Between the lid of a robot's electronics box and the walls below it there is a 3.7 mm gap, to be closed all round against irrigation spray; the box breathes elsewhere, so no pressure builds up. The box is 480 × 820 mm outside, its corners cut off by 58 mm across and 83 mm along; on the long sides the landing is a lip from 220 to 238 mm off the centre line, flat as far as 234 mm and rounded down beyond, and round each end it is a removable cover's 2 mm edge with a 16 mm band inside it. Between lip and band, for 8 mm, it is the cover's edge and the end of a 6 mm wide foam seal that is stuck inside the cover. Whoever refits an end cover lifts it by hand against the seal in the gap, and 50 boxes are built a year.

Soft closed-cell EPDM foam, 5 mm thick, is squeezed by 1.3 mm in the 3.7 mm gap, about a quarter of its thickness. Open-cell foam, squeezed so little, would soak and let the spray through. The squeeze of 1.3 mm leaves some travel for uneven sheet. It is laser-cut in one piece, so there are no joints at the corners where water could creep in. Acrylic adhesive tape holds it under the lid, so that it stays in place when a cover is off.

The outline stays 1 mm inside the box's skin, out of sight and out of the way of hands. Along the sides the strip is 16 mm wide: 11 mm lie on the lip's flat, and the rest reaches out over its rounded edge.

At the ends it narrows to 7 mm. Each cover meets about 566 mm of seal, so a hand has to squeeze some 4,000 mm² of foam; at 16 mm it would be 9,000. The inner corners are rounded to 4 mm, so that the thin strip doesn't tear there when it is handled.

CAD program (FreeCAD, mm):

```python
"""Deck gasket. Its upper face, at z = 0, is stuck under the lid; below, it lies on the side walls' lips and on the end covers' edges, bands and seals. Drawn unsqueezed."""

import math
import FreeCAD as App
import Part
from FreeCAD import Vector

BOX_X = 240
BOX_Y = 410
BEVEL_X, BEVEL_Y = 58, 83
GASKET_T = 5
GASKET_IN = 1
GASKET_W = 16
GASKET_END_W = 7


def outline(points):
    corners = [Vector(x, y, 0) for x, y in points]
    return Part.Face(Part.makePolygon(corners + corners[:1]))


def bevelled(x, y, bx, by):
    """The corners of a rectangle with its four corners cut off."""
    return [(bx - x, -y), (x - bx, -y), (x, by - y), (x, y - by), (x - bx, y), (bx - x, y), (-x, y - by), (-x, by - y)]


def box_outline(inset):
    """The box's plan, so far inside its skin."""
    slope = math.atan2(BEVEL_Y, BEVEL_X)
    bx, by = BEVEL_X - inset * (1 - math.tan(slope / 2)), BEVEL_Y - inset * (1 - math.tan(math.pi / 4 - slope / 2))
    return outline(bevelled(BOX_X - inset, BOX_Y - inset, bx, by))


def round_corners(solid, r):
    """Fillet the upright edges."""
    return solid.makeFillet(r, [e for e in solid.Edges if e.BoundBox.ZLength > GASKET_T / 2])


down = Vector(0, 0, -GASKET_T)

opening_x = BOX_X - GASKET_IN - GASKET_W
opening = box_outline(GASKET_IN + GASKET_END_W).extrude(down)
opening = opening.common(Part.makeBox(2 * opening_x, 2 * BOX_Y, GASKET_T, Vector(-opening_x, -BOX_Y, -GASKET_T)))
opening = round_corners(opening.Solids[0], 4)

gasket = round_corners(box_outline(GASKET_IN).extrude(down), 4)

result = gasket.cut(opening)
Part.show(result)
```
